The plate over the back of a left hand in a wearable trainer joins fingers, thumb and wrist. Datum: mid-wrist axis; x to the little finger, y to the fingertips. Underside 22 mm above the axis.

- Finger rails below, M3 at x/y: −24.8/50.8, −23.5/41.3; −6/49.5, −5.7/40; 12.8/46.6, 12.1/37.1; 31.6/37.4, 29.9/28 (this last rail adjusts ±2 lengthwise). Each finger's drive turns its knuckle with up to 2 N m.
- Drive fork on top: M2 at −15/50.5, 3.4/50.5; M3 at −2.5/29.5. It pulls or pushes 120 N, at most 3.8 N m about the wrist.
- Cable stay below: M2 at −43.1/67.9, −42.2/61.4.
- A wrist link each side, on faces 20° off upright and splayed 9°. Locating pins, 2 mm, at ±49.7/25.3 and ±52.7/44.1, 17.3 below the underside; M3 screws 4.5 and 14.5 along from the rear pin. Both hinges must align.
- Thumb arm pivot, M4: −56.9/59.6, 22 below the underside. The arm's 3 mm stop pin, 9 from the pivot, swings from 7° behind to 28° ahead of straight up the face.
- Palm straps, M3: 52.4/52.2, 13 below; −51.8/65, 6 below. A second pair, at the heel of the hand, shares the wrist links' screws from inside.
- Cable clip, on an M3 stud that points inward: −50.6/49.5, 9.3 below.
- Disinfectant daily; 150 yearly.

Every neighbour sits on one of three planes: the back of the hand and two slanting sides. One bent sheet gives all three without joints, and at 150 a year it needs no press tool of its own.

I take 2 mm stainless 304. The 3.8 N m, once spread across about 70 mm of width, gives 6 × 3,800 / (70 × 2²) = 81 MPa, well below yield, and the bare metal stands daily disinfectant.

The fingers ask more. Four drives at 2 N m make 8 N m about the knuckles, and on the same flat width that is 6 × 8,000 / (70 × 2²) = 171 MPa, close to the 205 MPa at which annealed 304 yields, before the reach back from the knuckles to the screws is counted. The turned-down flanges, which this sum leaves out, stiffen the plate. The first plate must still be loaded by all four fingers at their peak, and show no lasting bend, before more are made.

The flanges turn down 70° on a 3 mm inner radius, and their bend lines splay 9° to meet the wrist links. The thumb's flange is longer along the bend, 47 mm against 18.5, because it also carries the thumb arm.

The M3 holes in the top are cut in the flat. The little finger's are slots, for its ±2 mm. The flanges' locating holes are drilled in a jig after bending, since a degree of error in the bend would otherwise move the hinges out of line. The link screws' holes, the thumb pivot's hole and the thumb stop's slot are made in the same jig. The link screws and the stop pin have only 0.1 mm of play a side, and a bend line can easily wander by twice that, so they would bind in holes and a slot cut in the flat.

The model, in build123d:

```python
"""Left hand plate. The origin lies 4 above the wrist axis.

It is drawn as a right hand's, with x to the little finger, and mirrored at the end: in the result x points to the thumb.
"""

import functools
import math
from build123d import *

RIGHT, LEFT = 1, -1
FOOT_Z = (10.5, 16)
FOOT_HOLES = (-26, -35.5)
LONG, SHORT = (42, 14, 29), (39, 15, 26.2)
PIN_D = 2
KNUCKLE_Z, FINGER_X, FINGER_PITCH, FAN_FIRST, FAN_STEP = 2, -28.4, 21.5, 8, 6
FINGERS = (("index", 76.5, 29, LONG), ("middle", 75.5, 29, LONG), ("ring", 72.5, 29, LONG), ("little", 63, 35, SHORT))  # knuckle's y, bend as it stands, size
LITTLE_SHIFT = 2  # the little finger's rail is set along slots, so far each way
PLATE_T, PLATE_REAR, PLATE_HALF = 2, 25, 39
PLATE_Z = KNUCKLE_Z + FOOT_Z[1] + PLATE_T
BEND_R, FLANGE_ANGLE, SPLAY = 3, 70, 9
FLANGE_BEND_L = {-1: 47, 1: 18.5}  # thumb side, little finger's side
LINK_SCREWS, LINK_DOWELS = ((-17, 6.5), (-17, 16.5)), ((-17, 2), (-17, 21))  # down and along a flange
STRAP_SLOT, WEB_SEATS = {-1: (-26.5, 27.5), 1: (-28.5, 27.5)}, {-1: (-5, 41.5), 1: (-12.5, 29)}  # the slots are spare: the palm straps hang on screws
SWING_AT = (-22, 37)
SWING_RANGE = (-7, 28)
STOP_R = 9
STOP_D = 3
CLINCH = (5.4, 0.9, 7.9, 2)  # self-clinching nut M4, which needs 6.9 to any edge: shank and its length, body and its height
STAY_HOLES = (-6.5, -13)
STAY_HOLES_X = -15.8
FORK_X = -5.8
FORK_PRONG = 9.2
FORK_FRONT_Y = 50.5
FORK_REAR_Y = 29.5
CLIP_AT = (-8.5, 26)
CLIP_STUD = (3, 8)


def polar(r, angle, about=(0, 0)):
    return about[0] + r * math.cos(math.radians(angle)), about[1] + r * math.sin(math.radians(angle))


def heading(a, b):
    return math.degrees(math.atan2(b[1] - a[1], b[0] - a[0]))


def outline(*corners):
    """A face through corners (u, v) or (u, v, radius)."""
    points, runs = [Vector(c[0], c[1]) for c in corners], []
    for k, corner in enumerate(corners):
        p, r = points[k], corner[2] if len(corner) > 2 else 0
        a, b = (points[k - 1] - p).normalized(), (points[(k + 1) % len(points)] - p).normalized()
        half = math.acos(max(-1, min(1, a.dot(b)))) / 2
        runs.append([p + a * (r / math.tan(half)), p + (a + b).normalized() * (r / math.sin(half) - r), p + b * (r / math.tan(half))] if r else [p])
    edges = []
    for run, after in zip(runs, runs[1:] + runs[:1]):
        if len(run) > 1:
            edges.append(Edge.make_three_point_arc(*run))
        if (after[0] - run[-1]).length > 1e-6:
            edges.append(Edge.make_line(run[-1], after[0]))
    face = Face(Wire(edges))
    return face if face.normal_at().Z > 0 else -face


def arc_slot(r, start, end, width):
    """A round-ended slot about the origin."""
    mid, h = (start + end) / 2, width / 2
    tips = [polar(h, a + turn, polar(r, a)) for a, turn in ((start, -90), (end, 90))]
    return Face(Wire([
        Edge.make_three_point_arc(*(polar(r + h, a) for a in (start, mid, end))),
        Edge.make_three_point_arc(polar(r + h, end), tips[1], polar(r - h, end)),
        Edge.make_three_point_arc(*(polar(r - h, a) for a in (end, mid, start))),
        Edge.make_three_point_arc(polar(r - h, start), tips[0], polar(r + h, start))]))


def bar(a, b, width):
    """A round-ended bar from centre a to centre b."""
    way, h = heading(a, b), width / 2
    return outline(*[(*polar(h * math.sqrt(2), way + turn, end), h) for end, turn in ((a, 135), (a, 225), (b, -45), (b, 45))])


def spot(place, *point):
    return (place * Pos(*point)).position


def way_of(place, *way):
    return spot(place, *way) - place.position


def for_hand(part, side):
    return part if side == RIGHT else mirror(part, Plane.YZ)


def finger_frame(k):
    return Pos(FINGER_X + k * FINGER_PITCH, FINGERS[k][1], KNUCKLE_Z) * Rot(0, 0, FAN_FIRST - k * FAN_STEP)


def bend_frame(flank):
    """On the axis of a bend of the hand plate, at its rear edge; flank is -1 on the thumb side."""
    return Pos(flank * PLATE_HALF, PLATE_REAR, PLATE_Z - PLATE_T - BEND_R) * Rot(0, 0, -flank * SPLAY)


def flange_frame(flank):
    """On a flange's outer face, where it leaves the bend: z outward, y forward."""
    return bend_frame(flank) * Rot(0, flank * FLANGE_ANGLE, 0) * Pos(0, 0, BEND_R + PLATE_T)


def on_flange(flank, point, z=0):
    return flange_frame(flank) * Pos(-flank * point[0], point[1], z)


INDEX = finger_frame(0)
PLATE_SCREWS = [spot(finger_frame(k), 0, y, 0) for k in range(3) for y in FOOT_HOLES]
STAY_SCREWS = [spot(INDEX, STAY_HOLES_X, y, 0) for y in STAY_HOLES]
FORK_SCREWS = [(FORK_X + s * FORK_PRONG, FORK_FRONT_Y) for s in (-1, 1)]
FORK_REAR_SCREW = (-2.5, FORK_REAR_Y)
BEND_ENDS = {flank: tuple(spot(bend_frame(flank), 0, length, 0))[:2] for flank, length in FLANGE_BEND_L.items()}
PLATE_TOP = ((-PLATE_HALF, PLATE_REAR), (23.5, PLATE_REAR, 1), (25.5, 21, 3), (34.5, 21, 3), (36.5, PLATE_REAR, 1), (PLATE_HALF, PLATE_REAR), BEND_ENDS[1], (24, 46.3, 8),
             (8, 53, 8), (-3, 56.5, 20), (-34.5, 56.5, 2.5), (-37.5, 72.5, 2.5), BEND_ENDS[-1])
FLANGES = {-1: ((0, 0), (-30.5, -1.5, 5), (-30.5, 39.5, 6), (-22, FLANGE_BEND_L[-1], 8), (0, FLANGE_BEND_L[-1])),
           1: ((0, 0), (-33.5, -1.5, 5), (-33.5, 33, 4), (-2, 34, 3), (-2, FLANGE_BEND_L[1], 1), (0, FLANGE_BEND_L[1]))}


def little_slot(y):
    """The two ends of a slot for a screw of the little finger's rail."""
    return [tuple(spot(finger_frame(3), 0, y + s * LITTLE_SHIFT, 0))[:2] for s in (-1, 1)]


def flange_face(flank):
    """A flange in its own frame, with its slots. The link screws' holes and the thumb stop's slot are made in the jig too, after bending."""
    turn = lambda u, v, *r: (-flank * u, v, *r)
    with BuildSketch() as flange:
        add(outline(*[turn(*c) for c in FLANGES[flank]]))
        with Locations(turn(*STRAP_SLOT[flank])):
            RectangleRounded(3.5, 6, 0.8, mode=Mode.SUBTRACT)
        with Locations(*[turn(*p) for p in LINK_SCREWS]):
            Circle(3.2 / 2, mode=Mode.SUBTRACT)
        if flank < 0:
            with Locations(SWING_AT):
                add(arc_slot(STOP_R, SWING_RANGE[0] + 0.6, SWING_RANGE[1] - 0.6, STOP_D + 0.2), mode=Mode.SUBTRACT)
    return flange.sketch


def flange_holes(flank):
    """Made in a jig after bending, so that the dowels put both wrist hinges in line: place and size."""
    return [*[(p, PIN_D) for p in LINK_DOWELS], (WEB_SEATS[flank], 3.2)] + [(SWING_AT, CLINCH[0]), (CLIP_AT, CLIP_STUD[0])] * (flank < 0)


def plate_face():
    with BuildSketch() as top:
        add(outline(*PLATE_TOP))
        with Locations(*[(p.X, p.Y) for p in PLATE_SCREWS], FORK_REAR_SCREW):
            Circle(3.2 / 2, mode=Mode.SUBTRACT)
        for y in FOOT_HOLES:
            add(bar(*little_slot(y), 3.2), mode=Mode.SUBTRACT)
    return top.sketch


@functools.cache
def make_hand_plate(side):
    with BuildPart() as plate:
        with BuildSketch(Plane.XY.offset(PLATE_Z)):
            add(plate_face())
            with Locations(*[(p.X, p.Y) for p in STAY_SCREWS]):
                Circle(2.2 / 2, mode=Mode.SUBTRACT)
            with Locations(*FORK_SCREWS):
                Circle(2 / 2, mode=Mode.SUBTRACT)
        extrude(amount=-PLATE_T)
        for flank, length in FLANGE_BEND_L.items():
            frame = bend_frame(flank)
            with BuildSketch(Plane(frame * Location(Plane.YZ))):
                add(outline((0, BEND_R), (length, BEND_R), (length, BEND_R + PLATE_T), (0, BEND_R + PLATE_T)))
            revolve(axis=Axis(frame.position, way_of(frame, 0, flank, 0)), revolution_arc=FLANGE_ANGLE)
            with BuildSketch(Plane(flange_frame(flank))):
                add(flange_face(flank))
            extrude(amount=-PLATE_T)
            for point, d in flange_holes(flank):
                with Locations(on_flange(flank, point)):
                    Hole(d / 2, PLATE_T)
    return for_hand(plate.part, side)


result = make_hand_plate(LEFT)
```
